Two long members tie a robot's pedestal to its work table, so that the two can't shift against each other. Design one of them. Positions run along it from the robot's upright axis, positive away from the table.

- It rests on four feet, each 190 mm long, centred at 505, -530, -1605 and -2655 mm.
- Legs 140 mm square stand on it at 530 and -530 mm, and slanted struts of the same width between and beside them.
- Cross members weld to its inner side at 530, -530, -1680 and -2675 mm.
- A 20 mm deck plate lies on it from -1615 to -2745 mm. Table and workpiece put 7.4 kN on this member, at worst midway between the last two feet.
- Sag there: at most 0.2 mm.
- With a 5 mm closing plate on each end it reaches from 600 to -2750 mm.
- Dust and spray water.
- 80 a year.

The sag limit decides the section, not the strength. I take square tube of 140 x 140 x 6 mm in S235: its width matches the legs, so their walls stand over its own side walls.

Between feet 1050 mm apart, 7.4 kN in the middle bends it by F L³ / 48 E I = 0.09 mm, with I = 9.2 million mm⁴. The stress is about 15 MPa. A 100 x 100 x 5 mm tube would sag 0.3 mm and fail.

The length is 3350 less two closing plates of 5 mm, so 3340 mm. Both ends are sawn square. There are no holes: everything is welded on, so the tube stays closed against water. Sawing stock tube needs no tooling, and S235 welds without preheating at this wall.

The part in FreeCAD (millimetres):

```python
"""Rail. z = 0 is its sawn end at 595 mm from the robot's axis, and z runs toward the table."""

import FreeCAD as App
import Part
from FreeCAD import Vector


def rounded_bar(w, h, radius, length):
    bar = Part.makeBox(w, h, length, Vector(-w / 2, -h / 2, 0))
    corners = [e for e in bar.Edges if e.BoundBox.ZLength > length / 2]
    return bar.makeFillet(radius, corners)


def sawn(w, h, wall, length):
    """A sawn length of rectangular tube along z from 0."""
    outside = rounded_bar(w, h, 2 * wall, length)
    inside = rounded_bar(w - 2 * wall, h - 2 * wall, wall, length)
    return outside.cut(inside)


SIDE, TUBE, TUBE_WALL, CAP_T = 1200, 140, 6, 5
FRAME_FRONT = -2750
EDGE = SIDE / 2


def make_rail():
    return sawn(TUBE, TUBE, TUBE_WALL, EDGE - FRAME_FRONT - 2 * CAP_T)


result = make_rail()
Part.show(result)
```
